A flooded pool cleaner needs a weight low in its body, so that it sinks and lands upright. Under water the weight must pull down with at least 1.2 N.

The room for it is a wedge in the toe of a leaning tube. Measure from the corner where the horizontal floor meets the tube's front wall, which rises from it at 39°. You have 49 mm along that wall, 16.4 mm square to it, and 32.3 mm between the flanks. Small moulded pips on the flanks will be set to pinch whatever width you choose, so it needs no fixing of its own.

It sits in chlorinated or salt water for years and carries no other load. The chamber's inside corners are rounded and its walls are plastic, so leave no burrs. Cost matters more than looks. We need 30,000 a year, one per cleaner.

The wedge is small, so the weight has to be dense, and it must not rust away in pool water. Stainless steel 304 does both at a fair price. Salt water may stain it, but it carries no load.

Flat bar of 31.75 × 15.875 mm, a stock inch size, fills the section almost fully, so only the ends need cutting. It must be cold-drawn: hot-rolled bar can be some 0.75 mm over its width, and the flanks leave only 0.55 mm. One end is sawn square. The other is mitred to the floor's 39°, which uses the sharp corner of the wedge that a square block would leave empty. The face along the front wall is 48.3 mm long and the opposite one 28.9 mm.

That gives 15.875 × 31.75 × 38.6 mm = 19.4 cm³, or 154 g. Less the water it displaces, it pulls with 1.3 N. Tumbling takes off the burrs. A casting would need tooling for a shape that two saw cuts give.

CAD program (FreeCAD, mm):

```python
"""Ballast.

x runs up the tube's front wall, y square to it and outward, z across. The origin lies 56.4 up the wall
from the wedge's corner, and 5.5 outside the wall's inner face.
s runs up the tube's axis, t square to it toward the front wall.
"""

from math import cos, radians, sin

import FreeCAD as App
import Part
from FreeCAD import Vector

LEAN = 45                           # of the tube above the floor
AXIS_Z = 1                          # the height where the tube's axis meets the cleaner's upright axis
FRONT_T, FRONT_SLOPE = 57.5, 0.1    # the front face at s = 0, and its fall along s
FLANGE_Z = 31
SHELL = 2.5                         # the floor's thickness, above FLANGE_Z
BALLAST_DEEP, BALLAST_WIDE = 15.875, 31.75      # 5/8 x 1 1/4 in flat bar
BALLAST_TOP, BALLAST_END, BALLAST_PLAY = -5.8, -7.3, 0.3
HATCH_S = 50
UP_TUBE = Vector(0, cos(radians(LEAN)), sin(radians(LEAN)))
FRONTWARD = Vector(0, -sin(radians(LEAN)), cos(radians(LEAN)))
ACROSS = Vector(1, 0, 0)


def on_tube(s, t):
    return Vector(0, 0, AXIS_Z) + UP_TUBE * s + FRONTWARD * t


UP_HATCH = (UP_TUBE - FRONTWARD * FRONT_SLOPE).normalize()
OUT_HATCH = ACROSS.cross(UP_HATCH)
HATCH = on_tube(HATCH_S, FRONT_T - HATCH_S * FRONT_SLOPE)


def ballast_outline():
    """Square at the upper end, mitred to the horizontal floor at the lower."""
    low, high, end = BALLAST_TOP - BALLAST_DEEP, BALLAST_TOP, BALLAST_END
    start = lambda w: (FLANGE_Z + SHELL + BALLAST_PLAY - HATCH.z - w * OUT_HATCH.z) / UP_HATCH.z
    return [(start(low), low), (end, low), (end, high), (start(high), high)]


points = [Vector(x, y, -BALLAST_WIDE / 2) for x, y in ballast_outline()]
slug = Part.Face(Part.makePolygon(points + points[:1])).extrude(Vector(0, 0, BALLAST_WIDE))

result = slug
Part.show(result)
```
